A small gearbox turns the left side brush of a robot vacuum cleaner. This part closes its case, carries the motor on the outside and holds the knurled end of three 2 mm gear pins.

Datum: brush axis and the case's rim; x points to the robot's middle, y rearward. Pins stand at (0, 0), (11.26, 6.5) and (22.52, 0). The parts turning on them begin 2.0, 2.6 and 0.5 mm inside the rim. The motor sits at (22.52, −13): 32 mm across, with a boss 6.4 mm wide and 1.4 high, and two M2.5 threads 2.4 deep, 8.5 mm to each side in x. Its screws are 4 mm long.

The case's cavity is a belt of 11.3 mm radius round these four axes, with a 1.6 mm wall. Screws of 2.2 mm close the box at (24.2, 16) and (−1.4, −16.2); 2.6 mm screws mount it at (−15.5, 7), (7, −26.5) and (36, 10.5). A jam loads a pin with up to 27 N. We build 200,000 a year.

One flat ABS moulding does all three jobs. The plate is 1.8 mm thick and follows the case's outline, with lugs for the mounting screws and a 30 mm disc under the motor.

Each pin is pressed into a hole of 1.98 mm. A 1.8 mm plate alone would hold it poorly against 27 N, so bosses of 4.4 mm rise to 0.2 mm below each turning part. They lengthen the grip to 3.6, 4.2 and 2.1 mm and set the gears' heights. The last is short because its gear lies close to the lid.

Under the motor's screws the plate is thickened to 2.2 mm. A 4 mm screw then enters the motor by 1.8 mm and cannot bottom in its 2.4 mm thread. A hole of 6.5 mm centres the motor's boss. A rib 1 mm high fits inside part of the case's wall with 0.15 mm of play and lines up the pins with the seats and the bearing at the case's far side. It runs only round the brush's end, so it doesn't stop the lid from shifting toward the robot's middle; there the second and third pins limit it, as their far ends have only 0.03 mm of play in the case's seats. The closing screws, with 0.15 mm in their 2.5 mm holes, would do so later.

The part in CadQuery (millimetres):

```python
"""Left brush lid. It is drawn as the right one, with x reversed, and mirrored at the end; the case's rim is at z = 45.2, and +z runs into the case."""

import math
import cadquery as cq

THIN = 1.6
FINE = 0.6
MODULE = 0.5
PIN_D = 2
PIN_GRIP = 0.02
PINION_TEETH = 12
MOTOR_SCREW = 8.5
MOTOR_BOSS = 6.4
MOTOR_SEAT = 2.2
BRUSH_TEETH = 40
BRUSH_PLANES = (45.7, 47.8, 49.9)
BRUSH_TRAIN = (150, 210, 270)  # directions from the brush back to the motor, gear by gear
CASE_Z = 45.2
CASE_FLOOR = 54.8
CASE_R = 11.3
BRUSH_LID_T = 1.8
CASE_SCREWS = [(15.5, 7), (-7, -26.5), (-36, 10.5)]  # from the brush's axis
GEARBOX_SCREWS = [(-24.2, 16), (1.4, -16.2)]  # they close the gearbox on the bench
BRUSH_MOTOR_D = 32


def polar(radius, angle, about=(0, 0)):
    return about[0] + radius * math.cos(math.radians(angle)), about[1] + radius * math.sin(math.radians(angle))


def discs(d, centres, z0, z1):
    return cq.Workplane("XY", origin=(0, 0, z0)).pushPoints(centres).circle(d / 2).extrude(z1 - z0)


def hull(circles, z0, z1, grow=0.0):
    """A belt round circles (x, y, radius), which are given anticlockwise."""
    circles = [(x, y, r + grow) for x, y, r in circles]
    pairs = list(zip(circles, circles[1:] + circles[:1]))
    ways = [math.degrees(math.atan2(b[1] - a[1], b[0] - a[0]) - math.acos((a[2] - b[2]) / math.dist(a[:2], b[:2]))) for a, b in pairs]
    belt = cq.Workplane("XY", origin=(0, 0, z0)).moveTo(*polar(circles[0][2], ways[0], circles[0]))
    for (a, b), way, then in zip(pairs, ways, ways[1:] + ways[:1]):
        belt = belt.lineTo(*polar(b[2], way, b))
        belt = belt.threePointArc(polar(b[2], way + (then - way) % 360 / 2, b), polar(b[2], then, b))
    return belt.close().extrude(z1 - z0)


BRUSH_CENTRES = [(0, 0)]  # the brush, two idlers, the motor
for way in BRUSH_TRAIN:
    BRUSH_CENTRES.append(polar(MODULE * (BRUSH_TEETH + PINION_TEETH) / 2, way, BRUSH_CENTRES[-1]))
BRUSH_MOTOR_SCREWS = [polar(MOTOR_SCREW, angle, BRUSH_CENTRES[3]) for angle in (0, 180)]


def case_outline(z0, z1, grow=0.0):
    return hull([(x, y, CASE_R) for x, y in BRUSH_CENTRES], z0, z1, grow)


def case_flange(z0, z1):
    flange = case_outline(z0, z1, THIN)
    for at in CASE_SCREWS:
        nearest = min(BRUSH_CENTRES, key=lambda c: math.dist(c, at))
        flange = flange.union(hull([(*at, 3.2), (*nearest, 5)], z0, z1))
    return flange


def make_right_brush_lid():
    top = CASE_Z - BRUSH_LID_T
    seat = top + MOTOR_SEAT
    lid = (
        case_flange(top, CASE_Z)
        .union(discs(BRUSH_MOTOR_D - 2, [BRUSH_CENTRES[3]], top, CASE_Z))
        .union(discs(5.2, GEARBOX_SCREWS, top, CASE_Z))
        .union(discs(5, BRUSH_MOTOR_SCREWS, CASE_Z, seat))
    )

    spigot = (
        case_outline(CASE_Z, CASE_Z + 1, -0.15)
        .cut(case_outline(CASE_Z, CASE_Z + 1, -1.15))
        .intersect(cq.Workplane("XY", origin=(-11, -20, CASE_Z)).box(31, 40, 1, centered=False))
    )
    lid = lid.union(spigot)

    for (x, y), z in zip(BRUSH_CENTRES, (BRUSH_PLANES[0] + 1.5, *BRUSH_PLANES[1::-1])):
        height = z - 0.2 - CASE_Z
        foot = 4.4 / 2 + height * math.tan(math.radians(FINE))
        lid = lid.union(cq.Workplane(obj=cq.Solid.makeCone(foot, 4.4 / 2, height, cq.Vector(x, y, CASE_Z))))

    return (
        lid.cut(discs(PIN_D - PIN_GRIP, BRUSH_CENTRES[:3], top, CASE_FLOOR))
        .cut(discs(MOTOR_BOSS + 0.1, [BRUSH_CENTRES[3]], top, seat))
        .cut(discs(2.8, BRUSH_MOTOR_SCREWS, top, seat))
        .cut(discs(2.9, CASE_SCREWS, top, seat))
        .cut(discs(2.5, GEARBOX_SCREWS, top, seat))
    )


result = make_right_brush_lid().mirror("YZ")
```
